- Job: a loose end stop for a robot's base axis. A lug on the turning column pushes it along an arc until the arc ends, so that the axis can pass a full turn.
- Heights are from the floor. The stop stands upright, 298 mm from the base axis, in a cast housing. An arc slot through the roof (294 to 317) and an arc pocket in the floor (212 to 222) guide it. Both are milled to suit the stop. A lid closes the slot at 317.
- The lug's nose meets it between 233 and 287.
- A polyurethane ring round it, 80 mm outside, needs a wall of about 19 mm to absorb a hit. Its bore is 41.5 mm when free, and it is stretched over the stop.
- Load: 41 kN at height 260 from the drive's peak torque. A full-speed overrun averages an estimated 340 kN, after which the stop may be replaced.
- Dry, dusty surroundings; 1,000 a year.

The ring decides the diameter: 80 less two walls of 19 leaves 42 mm. The stop is a plain pin of that size, 104.5 long, so it reaches from the pocket's floor to 0.5 mm under the lid and bears at both ends.

Between the middles of roof and pocket the span is 88 mm. With 41 kN near its centre, the moment is 41 x 43 x 45 / 88 = 900 Nm, and the stress 900,000 / 7,274 = 124 MPa. Quenched and tempered 42CrMo4 takes that with a wide margin. An overrun at full speed can bend it for good, which is accepted because the pin can be drawn out upward once the lid is off. A plain end would give a puller no hold, though: the pin's top lies 0.5 mm below the roof's face, and the stretched ring grips it. So the top end has an M12 thread in the centre, 20 mm deep. Its hole ends at height 289, well above the load at 260.

It is turned from bar, drilled and tapped in the lathe, and blackened. A chamfer of 1 mm at each end helps it into the slot and keeps its edges from digging in as it slides.

The model, in CadQuery:

```python
"""Trailing stop. The lug takes it along by its buffer, so that the base axis passes a full turn. Here z is the height above the floor, and the origin lies on the stop's own axis. At the end of the guide it bears on roof and floor alike; the drive's peak bends it with 125 MPa"""

import cadquery as cq

TOWER_TOP = 317
STOP_WAY = (341, 222, 294)  # the lug's way under the tower's roof: radius, from, to
STOP_D = 42
STOP_FOOT = STOP_WAY[1] - 10
STOP_TOP = TOWER_TOP - 0.5
PULLER_THREAD, PULLER_DRILL = (12, 20), (10.2, 24)  # M12 in the top end, by which a bent stop is drawn out: diameter and depth; the thread is plain, at its major diameter

puller_hole = (
    cq.Workplane("XZ")
    .polyline([
        (0, STOP_TOP),
        (PULLER_THREAD[0] / 2, STOP_TOP),
        (PULLER_THREAD[0] / 2, STOP_TOP - PULLER_THREAD[1]),
        (PULLER_DRILL[0] / 2, STOP_TOP - PULLER_THREAD[1]),
        (PULLER_DRILL[0] / 2, STOP_TOP - PULLER_DRILL[1]),
        (0, STOP_TOP - PULLER_DRILL[1] - 0.3 * PULLER_DRILL[0]),
    ])
    .close()
    .revolve(360, (0, 0, 0), (0, 1, 0))
)

result = (
    cq.Workplane("XY", origin=(0, 0, STOP_FOOT))
    .circle(STOP_D / 2)
    .extrude(STOP_TOP - STOP_FOOT)
    .edges("%CIRCLE")
    .chamfer(1)
    .cut(puller_hole)
)
```
